The shaft of a magnetically levitated pump joins everything that spins, at 35,000 rpm. Depths are from the underside of the rotor's hub.

- Rotor hub: bore 12.000 mm, 20 mm long, above the datum. Six M5 screws on a 24 mm circle reach 9 mm below it. The shaft's top end meets chlorine and fluorine compounds.
- Upper landing bearing: bore 35 mm, depth 4.8 to 14.8.
- Ten rings in one row, depth 22 to 150: nine bored 25.92 mm to sit tight, and in their midst a brittle motor magnet bored 26.00 mm, which must not be stressed.
- Lower landing pair: bore 15 mm, inner rings 19.3 mm outside, depth 153.8 to 167.8.
- Thrust disc: bore 10 mm, 20.4 mm long, lower end at 188.4. An M8 × 1 nut, threaded 13 mm deep, holds it.
- If the magnets fail, the shaft lands after 0.15 mm sideways or 0.2 mm lengthways.
- 500 a year.

Steps falling away from a thick head let all ten rings slide on from below, up to one shoulder. The shaft is turned from 42CrMo4 and ground between centres.

One seat of 25.95 mm serves all the rings. It is 0.03 mm tight in the nine and 0.05 mm loose in the magnet, which can be bonded without stress.

The landing journals are 34.7 and 14.7 mm, 0.15 mm smaller in radius than their bearings. At 3,665 rad/s the upper one meets a standing race at 3,665 × 0.01735 = 64 m/s, so the landing faces are hardened. A 19 mm shoulder at 153.6 mm and the disc's end at 168 mm leave 0.2 mm each way. The shoulder touches only the inner ring.

On top, a 12.034 mm spigot centres the rotor by a shrink fit. At the bottom 11 mm of shaft stands out of the disc, less than the nut's 13 mm, so the nut clamps before it bottoms. Nickel protects the end that lies in process gas.

The part in CadQuery (millimetres):

```python
"""Shaft, head up. The underside of the rotor's hub lies at z = 146, so a depth d in the brief is z = 146 - d."""

from math import radians, tan
import cadquery as cq

EDGE = 0.5
PITCH = {3: 0.5, 4: 0.7, 5: 0.8, 6: 1, 8: 1.25, 10: 1.5}
TAP_DRILL = {3: 2.5, 4: 3.3, 5: 4.2, 6: 5, 8: 6.8, 10: 8.5}
TAP_DEPTH = {3: 7, 4: 10, 5: 12, 6: 14, 8: 14, 10: 21}
WEB_Z = 146
HUB_SCREWS = (12, 6, 30)  # a circle of holes: radius, count, start
MAGNET_GAP = 0.4
SENSOR_Z = (6, 120)
SENSOR_TARGET_L = 8
COLLAR_L = 6
UPPER_BEARING, LOWER_BEARING = (35, 55, 10), (15, 28, 7)  # touchdown bearings: bore, outside, width
TOUCH_GAP = 0.15
END_FLOAT = 0.2
NIP = 0.2  # the outer rings stand out of their seats, so that the retainers clamp them
YOKE_TOP = -8
UPPER_YOKE_H = 28
DISC_T = 6
HUB_R = 9.5
DISC_Z = YOKE_TOP - UPPER_YOKE_H - MAGNET_GAP - DISC_T
PAIR_TOP = YOKE_TOP + NIP
JOURNAL_Z, STOP_Z = PAIR_TOP - 2 * LOWER_BEARING[2] - END_FLOAT, PAIR_TOP + END_FLOAT
SHAFT_R, SHAFT_SHRINK, SPIGOT_R, SPIGOT_L, STUB_R, STUB_L, CENTRE_D = 12.96, 0.015, 6, 21, 5, 11, 3
SPIGOT_SHRINK, DISC_PLAY = 0.017, 0.003  # on the radius; both seats are ground to match their bores
RELIEF_R, RELIEF_Z = 3.2, (DISC_Z - 2, DISC_Z + 1)  # behind the M8 x 1 thread
SEAT_Z, HEAD_Z = SENSOR_Z[0] - SENSOR_TARGET_L / 2 - COLLAR_L, SENSOR_Z[1] + SENSOR_TARGET_L / 2
SHAFT_SEATS = [(STUB_R - DISC_PLAY, RELIEF_Z[1], JOURNAL_Z), (LOWER_BEARING[0] / 2 - TOUCH_GAP, JOURNAL_Z, STOP_Z),  # radius, from, to
               (SHAFT_R + SHAFT_SHRINK, SEAT_Z, HEAD_Z), (UPPER_BEARING[0] / 2 - TOUCH_GAP, HEAD_Z, WEB_Z), (SPIGOT_R + SPIGOT_SHRINK, WEB_Z, WEB_Z + SPIGOT_L)]


def tap(body, ring, z, size):
    radius, count, start = ring
    top = cq.Workplane("XY", origin=(0, 0, z))
    for d, depth in ((size, TAP_DEPTH[size]), (TAP_DRILL[size], TAP_DEPTH[size] + 3 * PITCH[size])):
        body = body.cut(top.polarArray(radius, start, 360, count).circle(d / 2).extrude(-depth))
    return body


def shaft_section():
    stub, journal, seat, head, spigot = (r for r, _, _ in SHAFT_SEATS)
    end, top = DISC_Z - STUB_L, WEB_Z + SPIGOT_L
    centre = CENTRE_D / 2 / tan(radians(30))
    return cq.Workplane("XZ").polyline([
        (0, end + centre), (CENTRE_D / 2, end),
        (4 - 0.8, end), (4, end + 0.8), (4, RELIEF_Z[0]),
        (RELIEF_R, RELIEF_Z[0]), (RELIEF_R, RELIEF_Z[1]),
        (stub, RELIEF_Z[1]), (stub, JOURNAL_Z),
        (journal, JOURNAL_Z), (journal, STOP_Z),
        (HUB_R, STOP_Z), (HUB_R, SEAT_Z),
        (seat - EDGE, SEAT_Z), (seat, SEAT_Z + EDGE), (seat, HEAD_Z),
        (head, HEAD_Z), (head, WEB_Z - EDGE), (head - EDGE, WEB_Z),
        (spigot, WEB_Z), (spigot, top - EDGE), (spigot - EDGE, top),
        (CENTRE_D / 2, top), (0, top - centre),
    ]).close()


shaft = shaft_section().revolve(360, (0, 0, 0), (0, 1, 0))
shaft = tap(shaft, HUB_SCREWS, WEB_Z, 5)

result = shaft
```
